This plate is the underside of a racing quadcopter's centre clamp. Positions are from the craft's centre, heights from the plate's upper face.

- Four arm roots, 6 mm wide and 3.5 mm thick, lie on it at 45 degrees to the nose. Each has 2.2 mm holes at 10.6 and 19.7 mm.
- Eight M2 x 8 countersunk screws (90 degrees, head 3.8 x 1.2 mm) come from below into a threaded plate that starts 3.5 mm up. They need 2.4 mm of thread.
- A 10 mm battery strap crosses the upper face from left to right, through the centre, in a tunnel 11 mm wide and 2.2 mm high under the arm roots.
- The battery lies underneath on four rubber pads, 4.2 x 9 x 2 mm, and must not touch the screw heads. The pads sit 9 mm ahead, behind and to each side, long side square to the radius, and stand 0.5 mm out.
- Four other screws with 3.8 mm heads, 18 mm ahead, behind and to each side, are driven from below past this plate.
- Loads: 440 N on one screw in a crash; 10 N from the strap.
- Outdoors, wet grass. 300 a year.

The screw sets the thickness. With 3 mm of plate and the head sunk 1 mm, 2 mm of the screw lies in the plate and 3.5 mm in the arm, leaving 2.5 mm for the thread. The head also stays clear of the battery.

Aluminium 7075-T6 carries the crash load: 440 N over the head's 7.5 mm² seat is 59 MPa. Pulling on a lobe 5.2 mm out from the web, the same load bends its 6 x 3 mm section to about 250 MPa, half the alloy's yield of some 500 MPa. The plate is milled, and anodised against the wet.

A 24.8 mm square web ends 12.4 mm from the centre, so a driver passes to the screws at 18 mm. Lobes 6 mm wide follow the arms out to 22.3 mm and support them beyond the outer screws.

Pockets of 4.6 x 9.4 mm, 1.5 deep, take the pads with 0.2 mm of play all round and leave them 0.5 mm proud. At least 0.8 mm of metal remains between a pocket and the nearest countersink. An 11 mm central opening saves 0.8 g.

CAD program (build123d, mm):

```python
"""Lower plate. z = 0 is its underside, so the upper face, from which the brief measures, is at z = 3; the nose is along +X."""

import math
from build123d import *

PLATE_T = 3.0
EDGE = 0.25  # chamfer on the plate's edges
BOARD_PITCH = 25.5  # square of the four other screws, corner forward
FOOT_R = BOARD_PITCH / math.sqrt(2)
M2 = 2.0
M2_CLEAR = 2.2
SUNK_HEAD_D, SUNK_HEAD_H, SINK_D = 3.8, 1.2, 4.0  # ISO 14581 heads in recessed countersinks under the plate
SUNK_RIM = SUNK_HEAD_H - (SUNK_HEAD_D - M2) / 2
ROOT_SUNK = 1.0
STACK_SUNK = 0.2
ROOT_RECESS, STACK_RECESS = (sunk + SUNK_RIM - (SINK_D - SUNK_HEAD_D) / 2 for sunk in (ROOT_SUNK, STACK_SUNK))
ARM_W = 6.0
ROOT_HOLES = (10.6, 19.7)  # from the centre, along each arm
LOBE_R, LOBE_CORNER = 22.3, 0.6
WEB = 24.8  # the square between the lobes
EAR_W, NOTCH_R = 5.0, 1.6
OPENING_D = 11.0
POCKET_W, POCKET_L, POCKET_R, POCKET_AT, POCKET_DEPTH = 4.6, 9.4, 1.7, 9.0, 1.5  # four under the plate, between the arms


def plate_outline(ears):
    """A square web with a lobe under each arm; this plate is made without ears."""
    with BuildSketch() as sketch:
        Rectangle(WEB, WEB)
        for angle in (45, 135):
            RectangleRounded(2 * LOBE_R, ARM_W, LOBE_CORNER, rotation=angle)
        if ears:
            for angle in (0, 90):
                SlotCenterToCenter(2 * FOOT_R, EAR_W, rotation=angle)
        fillet([v for v in sketch.vertices() if math.hypot(v.X, v.Y) < FOOT_R], NOTCH_R)
        Circle(OPENING_D / 2, mode=Mode.SUBTRACT)
    return sketch.sketch


def spots(radii, start):
    """Four points on each of these radii, the first at that angle."""
    return [(r * math.cos(math.radians(a)), r * math.sin(math.radians(a))) for r in radii for a in range(start, start + 360, 90)]


ROOT_SPOTS = spots(ROOT_HOLES, 45)


def from_below(points, z=0):
    return Locations(*[Location((x, y, z), (180, 0, 0)) for x, y in points])


def plate_pockets():
    with BuildSketch() as sketch:
        with PolarLocations(POCKET_AT, 4):
            RectangleRounded(POCKET_W, POCKET_L, POCKET_R)
    return sketch.sketch


outline, pockets = plate_outline(ears=False), plate_pockets()
with BuildPart() as plate:
    extrude(outline, PLATE_T)
    chamfer(plate.edges().filter_by(Plane.XY), EDGE)
    extrude(pockets, POCKET_DEPTH, mode=Mode.SUBTRACT)
    with from_below(ROOT_SPOTS, ROOT_RECESS):
        CounterSinkHole(M2_CLEAR / 2, SINK_D / 2, counter_sink_angle=90)

result = plate.part
```
